High on a driverless truck, a laser scanner for navigation and a warning lamp are carried behind a level steel tube of 50 mm diameter. The tube's axis is the datum. The scanner weighs 1.2 kg; its flat back is 63 mm behind the axis and its base 11 mm below, and it has two M5 threads, 44 mm apart and 51 mm above the axis. It must see level to the rear and to both sides, 107 mm above the axis. The lamp weighs 0.6 kg and lies against an upright face 50 mm to the right of the scanner's middle. Its two M5 screws are 46 mm behind and 62 below the axis, and 32 behind and 82 below. The truck vibrates on concrete joints. 100 are made a year.

Scanner and lamp need faces at right angles, so I bend 5 mm S235 sheet to a channel. Its web, 100 mm wide, takes the scanner. Its flanges run forward to the tube and are welded there, and the right one carries the lamp. Five millimetres give the lamp's M5 screws enough thread in the sheet itself, without nuts.

The channel is 165 mm high, from 96 below the axis, past the lamp's screws, to 69 above. That leaves 38 mm under the scan plane. The scanner's screws sit above the tube, so a driver reaches them over it.

The flanges' straight ends touch the round tube only near its middle; 9 mm higher or lower the gap is already 1.7 mm. The seams are short, which the 2.8 kg of scanner, lamp and channel allow, but they should be tested for vibration.

CAD program (build123d, mm):

```python
"""Lidar bracket, in the truck's coordinates: x to the rear, y to the right from the scanner's middle, z up from the floor. The tube's axis lies at ARCH_TOP, x = 381.9 and z = 1946.3."""

import math
from build123d import *

SIDES = (-1, 1)  # left, right
ARCH_Y = 485
ARCH_D = 50
ARCH_KNEE = (17, 1555)
ARCH_SLOPE = 47
ARCH_UPPER = 535
ARCH_TOP = (ARCH_KNEE[0] + ARCH_UPPER * math.cos(math.radians(ARCH_SLOPE)), ARCH_KNEE[1] + ARCH_UPPER * math.sin(math.radians(ARCH_SLOPE)))
ARCH_OUT = ARCH_Y + ARCH_D / 2
TAB_T = 6
SCANNER_BACK = 55
SCANNER_HOLES = [(s * 22, 62) for s in SIDES]
LIDAR_AT = (500, 1935)
LAMP_AT = (235, 1790)
LAMP_TAB = 42
REAR_LAMP_AT = (455, 1850)
REAR_LAMP_DIP = 35
LIDAR_BRACKET_W = 100
LIDAR_BRACKET_T = 5


def level(z):
    return Pos(0, 0, z)


def across(x):
    """For a plate drawn in y and z, whose thickness runs from x toward the tail."""
    return Location(Plane.YZ.offset(x))


def aim(at, way, x_dir=None):
    return Location(Plane(at, x_dir=x_dir, z_dir=way))


def outward(x, y, z, turn=0):
    """Left and right, with z pointing away from the truck's middle and x toward the tail, raised by turn."""
    return [aim((x, s * y, z), (0, s, 0), (math.cos(math.radians(turn)), 0, math.sin(math.radians(turn)))) for s in SIDES]


LAMPS = [*outward(LAMP_AT[0], ARCH_OUT + TAB_T, LAMP_AT[1]), outward(REAR_LAMP_AT[0], LIDAR_BRACKET_W / 2, REAR_LAMP_AT[1], 180 - REAR_LAMP_DIP)[1]]


def outline(points):
    """A polygon. A third number rounds that corner; a negative one relieves it with a round notch."""
    with BuildSketch() as sketch:
        Polygon(*(p[:2] for p in points), align=None)
        for x, y, r in (p for p in points if len(p) > 2):
            if r > 0:
                fillet(sketch.vertices().sort_by_distance((x, y, 0))[0], r)
            else:
                with Locations((x, y)):
                    Circle(-r, mode=Mode.SUBTRACT)
    return sketch.sketch


def strap(path, t):
    """The outline of a strip t thick along a middle line whose corners carry their radii."""
    ways = [(Vector(*b[:2]) - Vector(*a[:2])).normalized() for a, b in zip(path, path[1:])]
    edges = ([], [])
    for p, a, b in zip(path, [ways[0], *ways], [*ways, ways[-1]]):
        left = Vector(-a.Y - b.Y, a.X + b.X) / (1 + a.dot(b))
        for edge, s in zip(edges, SIDES):
            radius = [p[2] - s * math.copysign(t / 2, a.cross(b).Z)] if len(p) > 2 else []
            edge.append((p[0] + s * left.X * t / 2, p[1] + s * left.Y * t / 2, *radius))
    return edges[0] + edges[1][::-1]


def slab(points, t, at=Location(), mode=Mode.ADD):
    extrude(at * outline(points), amount=t, dir=Plane(at).z_dir, mode=mode)


def boss(d, z0, z1, points=((0, 0),), at=Location(), mode=Mode.ADD):
    with Locations(*(at * Pos(x, y, (z0 + z1) / 2) for x, y in points)):
        Cylinder(d / 2, abs(z1 - z0), mode=mode)


def holes(d, z0, z1, points=((0, 0),), at=Location()):
    boss(d, z0, z1, points, at, Mode.SUBTRACT)


LAMP_HOLES = [(LAMP_TAB, s * 12) for s in SIDES]

t = LIDAR_BRACKET_T
x, y = LIDAR_AT[0] - SCANNER_BACK - t / 2, (LIDAR_BRACKET_W - t) / 2
with BuildPart() as bracket:
    slab(strap([(ARCH_TOP[0] + ARCH_D / 2, -y), (x, -y, 1.5 * t), (x, y, 1.5 * t), (ARCH_TOP[0] + ARCH_D / 2, y)], t), 165, level(1850))
    holes(5.5, -t / 2, t / 2, [(u, LIDAR_AT[1] + v) for u, v in SCANNER_HOLES], across(x))
    holes(5, -t, 0, LAMP_HOLES, LAMPS[2])

result = bracket.part
```
